- Job: first gear on three motors of a robot vacuum cleaner, two for the wheels and one for the main brush. The same piece serves all three.
- Motor shaft: 2.3 mm, knurled, ending 12 mm from the motor's face.
- Mating wheels: acetal, module 0.7, 20°, profile shift −0.3, 4 mm wide. In the wheel drives they have 42 teeth at 18.9 mm between centres and lie 3 to 7 mm from the motor's face. In the brush drive they have 48 teeth at 21 mm and lie 8.3 to 12.3 mm from it.
- Ratio of the first wheel stage: 3.5.
- Room: screw heads beside the shaft leave a circle of 11 mm.
- Load: 22 N·mm at the current limit; up to 9,500 rpm.
- Greased, indoors.
- Needed: 300,000 a year.

A ratio of 3.5 against 42 teeth means 12 teeth. At 20° a pinion with fewer than 17 teeth is undercut unless it is shifted by (17 − 12) / 17 = 0.29, so I shift it by +0.3. That matches the wheels' −0.3 and keeps the centre distances. The tip circle becomes 10.2 mm, which passes between the screw heads.

The tooth force is small, 22 / 4.2 = 5.2 N. Nylon carries it and runs well against acetal. I mould the piece, because the teeth then cost nothing extra.

It is 5 mm long, so it covers the 4 mm wheel in the wheel drives with some to spare at each end. The bore is 2.22 mm, a press fit on the knurl, with a lead-in at one end. It goes right through, since in the wheel drives the shaft runs on past the pinion. Between bore and tooth roots 2.4 mm of wall remains.

CAD program (CadQuery, mm):

```python
"""Motor pinion. z = 0 is its end toward the motor, 2.6 mm from the motor's face in the wheel drives and 7 mm in the brush drive."""

import math
import cadquery as cq

MODULE = 0.7
SHIFT = 0.3
BACKLASH = 0.12
PINION_T = 12
KNURL_BITE = 0.08
PINION_L = (5, 3.8)


def polar(r, degrees):
    return r * math.cos(math.radians(degrees)), r * math.sin(math.radians(degrees))


def spur(module, teeth, z0, z1):
    """Involute teeth of 20 degrees. A pinion has a tooth on x, a wheel a gap, so that trains in a row mesh as they stand."""
    shift, pitch, pressure = SHIFT if teeth == PINION_T else -SHIFT, module * teeth / 2, math.radians(20)
    base, tip, root = pitch * math.cos(pressure), pitch + module * (1 + shift), pitch - module * (1.25 - shift)
    involute = lambda a: math.tan(a) - a
    half = lambda r: math.degrees((module * (math.pi / 2 + 2 * shift * math.tan(pressure)) - BACKLASH / 2) / (2 * pitch) + involute(pressure) - involute(math.acos(min(base / r, 1))))
    start = max(root, base)
    flank = [(root, half(start)), ((start + tip) / 2, half((start + tip) / 2)), (tip, half(tip))]
    profile, step = cq.Workplane("XY", origin=(0, 0, z0)), 360 / teeth
    for k in range(teeth):
        at = step * (k if teeth == PINION_T else k + 0.5)
        up, down = [polar(r, at - a) for r, a in flank], [polar(r, at + a) for r, a in reversed(flank)]
        profile = profile.lineTo(*up[0]) if k else profile.moveTo(*up[0])
        profile = profile.threePointArc(up[1], up[2]).lineTo(*down[0]).threePointArc(down[1], down[2])
    return profile.close().extrude(z1 - z0)


DC_MOTOR_SHAFT = 2.3  # shaft diameter, round
module = MODULE
shaft = DC_MOTOR_SHAFT
long = PINION_L[0]
bore = shaft - KNURL_BITE
lead = 0.2

result = (
    spur(module, PINION_T, 0, long)
    .faces("<Z")
    .workplane(origin=(0, 0, 0))
    .cskHole(bore, bore + 2 * lead, 90)  # pressed on the motor's knurl
)
```
